This is the casing on the rear flank of a linear axis with a fast slider inside. Datum: base end face X0, underside Z0, centre line Y0, the cover's side being +Y. End caps leave 691 mm of length.

It is held by M4 pan screws: at X6.5 and X684, Z9.5, on the base's flat wall at Y33, which is 27 mm high; and at X6.5, X87.5 and X684, Z48, on lugs at Y37. Between the last two lugs nothing supports its upper part.

The slider's foot reaches Y32 between Z38 and Z46. Above that its neck is at Y19 and the flange of its ball nut at Y20, and from Z75 its deck passes outward over the cover. The motor and its housing, which ends at X96, reach Y25. On the housing, and on the far block from X669, a cheek stands out over the cover to Y30.5, with its underside at Z74. The cover should shield as much as it can below the deck. Someone may lean on it with 200 N at mid-length while the slider runs; it must not touch. It is visible, so it should look finished. The motor behind it runs on 200 V, so the cover must be earthed. 1,500 a year.

A long part of constant section that is seen and touched points to an extrusion: 6063-T6, sawn to 690 mm, spot-faced, drilled and anodised. The half millimetre at each end absorbs saw and moulding tolerances.

The wall is 2 mm thick. A flat strip at the foot lies on the base along its whole length and takes the lower screws. Above it the wall bulges to Y40, which leaves about 5 mm to the slider's foot and adds stiffness over a flat sheet.

The upper edge is the weak place, free over almost 600 mm. It rolls inward into a lip 3.5 mm thick that reaches Y27, still 7 mm from the nut's flange and 2 mm from the motor housing. Its top is at Z73, 2 mm under the deck and 1 mm under the cheeks. Whether that is stiff enough for 200 N is to be tested.

Behind the upper screws the section has a flat pad at Y37 that meets the lugs. Outside, 9 mm spot faces give the screw heads a flat seat, with 2.5 mm of metal under them. Anodising insulates, so a toothed washer under the head of the lower screw at X6.5 bites through it and earths the cover to the base.

The part in build123d (millimetres):

```python
"""Rear side cover.

The solid's X0 is the cover's own end, 0.5 inside the base's end face; Y and Z are the base's.
The X constants count from the motor cap's outer face, 14 before the base's end face.
"""

import math
from build123d import *

LENGTH = 709
MOTOR_CAP_L, FAR_CAP_L = 14, 4
BODY_X, BODY_END = MOTOR_CAP_L, LENGTH - FAR_CAP_L
BODY_L = BODY_END - BODY_X
CLEAR = {2.5: 2.9, 3: 3.4, 4: 4.5, 5: 5.5, 6: 6.6}  # ISO 273 medium
PLAY = 0.5  # left where sawn, extruded, moulded or stacked sizes meet
WAIST_Y, WAIST_Z = 40, 56
LOWER_R, UPPER_R = 175, 75
STRIP_Y, STRIP_Z = 35, 14.5  # flat strip along the foot
COVER_T, TIP_R = 2, 0.5
SIDE_X, SIDE_L = BODY_X + PLAY, BODY_L - 2 * PLAY
SIDE_BOTTOM, SIDE_TOP, SIDE_ROLL_R, LIP_Y = 2, 73, 6, 27
LIP_T = 3.5  # stiffens the free edge
SIDE_LINES_Z, LINE_R = (STRIP_Z, 39.5), 0.5
PAD_Y, PAD_H = 37, 10  # flat pad behind the upper screws
SPOT_Y, SPOT_D = 39.5, 9
UPPER_SCREW_Z, LOWER_SCREW_Z = 48, 9.5
CAP_SIDE_SCREW_X = 20.5
HOUSING_SCREW_X = 101.5
FAR_SCREW_X = 698
UPPER_SCREWS_X = (CAP_SIDE_SCREW_X, HOUSING_SCREW_X, FAR_SCREW_X)
LOWER_SCREWS_X = (CAP_SIDE_SCREW_X, FAR_SCREW_X)
RIGHT = (1, 0, 0)
BACK = (0, 1, 0)


def facing(point, normal):
    """A place on a face, with its z along the face's normal."""
    return Plane(point, z_dir=normal).location


def outline(corners):
    """A closed outline through corners (u, v) or (u, v, radius)."""
    with BuildSketch() as sketch:
        with BuildLine():
            Polyline([c[:2] for c in corners], close=True)
        make_face()
        for u, v, radius in (c for c in corners if len(c) == 3):
            fillet(sketch.vertices().sort_by_distance((u, v, 0))[0], radius)
    return sketch.sketch


def turned(profile):
    """A solid of revolution about z from corners (r, z)."""
    with BuildPart() as part:
        revolve(Plane.XZ * outline(profile), Axis.Z)
    return part.part


def bored(places, d, depth, mouth=0.0):
    """Flat-bottomed or through holes, with a chamfer at the mouth."""
    rim = [(d / 2 + mouth, 0), (d / 2, -mouth)] if mouth else [(d / 2, 0)]
    tool = turned([(0, 0), *rim, (d / 2, -depth), (0, -depth)])
    with Locations(*places):
        add(tool, mode=Mode.SUBTRACT)


def flank(z, out=0.0):
    """The point (y, z) of the barrel-shaped flank at height z, or of a flank that stands further out."""
    radius = UPPER_R if z > WAIST_Z else LOWER_R
    return WAIST_Y - radius + math.sqrt((radius + out) ** 2 - (z - WAIST_Z) ** 2), z


def flank_arcs(low, high, out=0.0):
    """The flank's two arcs, from the point low to height high."""
    waist = flank(WAIST_Z, out)
    TangentArc(waist, low, tangent=(0, -1))
    TangentArc(waist, flank(high, out), tangent=(0, 1))


def side_cover_section(side):
    """A flat foot strip, the barrel flank, and a lip that rolls in under the slider."""
    inner_y, inner_top = STRIP_Y - COVER_T, SIDE_TOP - LIP_T
    with BuildSketch() as section:
        with BuildLine():
            Polyline((inner_y, STRIP_Z), (inner_y, SIDE_BOTTOM), (STRIP_Y, SIDE_BOTTOM), (STRIP_Y, STRIP_Z))
            flank_arcs((STRIP_Y, STRIP_Z), SIDE_TOP)
            Polyline(flank(SIDE_TOP), (LIP_Y, SIDE_TOP), (LIP_Y, inner_top), flank(inner_top, -COVER_T))
            flank_arcs((inner_y, STRIP_Z), inner_top, -COVER_T)
        make_face()
        fillet(section.vertices().sort_by_distance(flank(SIDE_TOP))[0], SIDE_ROLL_R)
        fillet(section.vertices().sort_by_distance(flank(inner_top, -COVER_T))[0], SIDE_ROLL_R - COVER_T)
        fillet(section.vertices().group_by(Axis.X)[0] + section.vertices().group_by(Axis.Y)[0], TIP_R)
        add(outline([(PAD_Y, UPPER_SCREW_Z - PAD_H / 2), (PAD_Y + 1.5, UPPER_SCREW_Z - PAD_H / 2 - 1.5), (PAD_Y + 1.5, UPPER_SCREW_Z + PAD_H / 2 + 1.5), (PAD_Y, UPPER_SCREW_Z + PAD_H / 2)]))
        with Locations([flank(z, 0.1) for z in SIDE_LINES_Z]):
            Circle(LINE_R, mode=Mode.SUBTRACT)
        if side < 0:
            mirror(about=Plane.YZ, mode=Mode.REPLACE)
    return section.sketch


with BuildPart() as cover:
    extrude(Plane.YZ * side_cover_section(1), SIDE_L, dir=RIGHT)
    upper = [facing((x - SIDE_X, WAIST_Y, UPPER_SCREW_Z), BACK) for x in UPPER_SCREWS_X]
    bored(upper, SPOT_D, WAIST_Y - SPOT_Y)
    bored(upper, CLEAR[4], WAIST_Y - PAD_Y)
    bored([facing((x - SIDE_X, STRIP_Y, LOWER_SCREW_Z), BACK) for x in LOWER_SCREWS_X], CLEAR[4], COVER_T)

result = cover.part
```
